Design the hub that joins the lower rotor of a flying toy to its tube. Datum: z up the mast, z = 0 at the axis on which the blade grip rocks.

From below comes a 2.0 steel tube, ending at z 2.5, to which the hub is fixed for good. Its end has a diamond knurl, 2.08 over the crests. A 1.4 shaft turning the other way passes right through, steadied at the top by a brass bush, 2.1 x 2.5. The grip rocks ±10.7° about the span in 1.62 bores that reach 4.6 from the mast. Its window reaches 2.59 from the mast along the span and 2.45 across.

A stabilising bar swings ±14° at z 10.4, on an axis turned 50° anticlockwise, seen from above, from the square to the span. It hangs on two 0.8 pins whose tips stop 1.2 from the mast, and its cheeks stand 2.1 out. Its stop lugs land 1.6 from the mast axis, 2.9 to 3.7 below the pins.

A caught rotor puts 12.8 mN·m through the joint. One per toy, 500,000 toys a year.

The stop lugs call for a surface 1.6 from the axis, so the body is a 3.2 cylinder, from z -3.4 to 12. It is moulded in PA6, which takes the press fits and the blows of the lugs.

The tube enters a 1.96 bore over 5.9 mm. A stalled rotor pulls 12.8 N at the tube's surface, so I want that length, and a 3.6 collar backs the mouth where the 0.62 wall would split first. Above it a 1.6 way clears the shaft, and the top has a 2.06 seat for the bush.

Trunnions of 1.5 reach 4.4 out for the grip. Shoulders at 2.49 leave it 0.1 of play along the span. The trunnions stand at an angle to the bar's axis, so the shoulders' flanks follow the mould's pull. Two 2.2 bosses, 2.0 out, lengthen the 0.88 holes for the bar's pins and fit between its cheeks.

The part in build123d (millimetres):

```python
"""Lower hub."""

import math
from build123d import *

UPPER, LOWER = -1, 1  # hand of each rotor: the upper one turns clockwise from above, the lower one anticlockwise
PRESS = 0.04
PLAY = 0.1  # end float and room at a face
LEAD_IN, CHAMFER = 0.15, 0.3  # a lead-in is 0.3 long: half as wide in thin walls, at 45 degrees elsewhere
BASE = (Align.CENTER, Align.CENTER, Align.MIN)
HUB_D, HUB_BOTTOM, HUB_TOP, COLLAR_D, COLLAR_H = 3.2, -3.4, 12, 3.6, 1
TRUNNION_D, TRUNNION_X, SHOULDER_T = 1.5, 4.4, 1.8
PIVOT_BOSS_D, PIVOT_BOSS_Y = 2.2, 2.0
PIVOT_PIN_D = 0.8
PIVOT_PLAY = 0.08
HUB_SEAT = {LOWER: 2.5, UPPER: 7.6}  # where the tube and the shaft end in their hubs
PHASE = 50  # the flybar leads the blades
SHOULDER_X = HUB_D / 2 / math.cos(math.radians(PHASE))
LINK_L = 10.4
TUBE_D = 2.0
TOP_BUSH_D = 2.1
TOP_BUSH_L = 2.5
SHAFT_WAY = 1.6


def polar(radius, angle):
    return radius * math.cos(math.radians(angle)), radius * math.sin(math.radians(angle))


def along_y(x, y, z, way=1):
    """A plane at that point whose normal is +Y, or -Y."""
    return Plane((x, y, z), x_dir=(1, 0, 0), z_dir=(0, way, 0))


def turned(points):
    """A profile of (radius, height) revolved about Z."""
    with BuildPart(mode=Mode.PRIVATE) as body:
        with BuildSketch(Plane.XZ):
            Polygon(*points, align=None)
        revolve()
    return body.part


def seat_bore(d, mouth, end):
    """A round seat along Z from its mouth to its end, with a lead-in."""
    r, way = d / 2, math.copysign(1, end - mouth)
    return turned([(0, mouth), (r + LEAD_IN, mouth), (r, mouth + way * 2 * LEAD_IN), (r, end), (0, end)])


def lead_in(d, wide=CHAMFER):
    """The funnel at the mouth of a hole that runs down from z = 0."""
    return turned([(0, 0), (d / 2 + wide, 0), (d / 2, -CHAMFER), (0, -CHAMFER)])


def hub_body(hand):
    """The flybar swings about Y; the trunnions of the grip lie along the span, which trails X."""
    span = -hand * PHASE
    along, aside = Vector(polar(SHOULDER_X, span)), Vector(polar(SHOULDER_T / 2, span - hand * 90))
    with BuildPart(mode=Mode.PRIVATE) as hub:
        with Locations((0, 0, HUB_BOTTOM)):
            Cylinder(HUB_D / 2, HUB_TOP - HUB_BOTTOM, align=BASE)
        fillet(hub.edges().sort_by(Axis.Z)[-1], 0.3)
        with BuildSketch():  # shoulders, with their flanks along the mould's pull
            with PolarLocations(0, 2):
                Polygon(*[(HUB_D / 2 - 0.02, 0), (along.X - 0.02, along.Y), along + aside, aside][::-hand], align=None)
        extrude(amount=SHOULDER_T / 2, both=True)
        with PolarLocations(0, 2, span), Locations(Plane.YZ.offset(HUB_D / 4)):
            r, length = TRUNNION_D / 2, TRUNNION_X - HUB_D / 4
            add(turned([(0, 0), (r, 0), (r, length - LEAD_IN), (r - LEAD_IN, length), (0, length)]))
        with Locations(along_y(0, 0, LINK_L)):
            Cylinder(PIVOT_BOSS_D / 2, 2 * PIVOT_BOSS_Y)
            Hole((PIVOT_PIN_D + PIVOT_PLAY) / 2)
        with Locations(*[along_y(0, way * PIVOT_BOSS_Y, LINK_L, way) for way in (1, -1)]):
            add(lead_in(PIVOT_PIN_D + PIVOT_PLAY, LEAD_IN), mode=Mode.SUBTRACT)
    return hub.part


with BuildPart() as hub:
    add(hub_body(LOWER))
    with Locations((0, 0, HUB_BOTTOM)):
        Cylinder(COLLAR_D / 2, COLLAR_H, align=BASE)
    add(seat_bore(TUBE_D - PRESS, HUB_BOTTOM, HUB_SEAT[LOWER]), mode=Mode.SUBTRACT)
    seat = (TOP_BUSH_D - PRESS) / 2
    add(turned([(0, HUB_TOP), (seat + PLAY / 2, HUB_TOP), (seat, HUB_TOP - 2 * LEAD_IN), (seat, HUB_TOP - TOP_BUSH_L), (0, HUB_TOP - TOP_BUSH_L)]), mode=Mode.SUBTRACT)
    Hole(SHAFT_WAY / 2)

result = hub.part
```
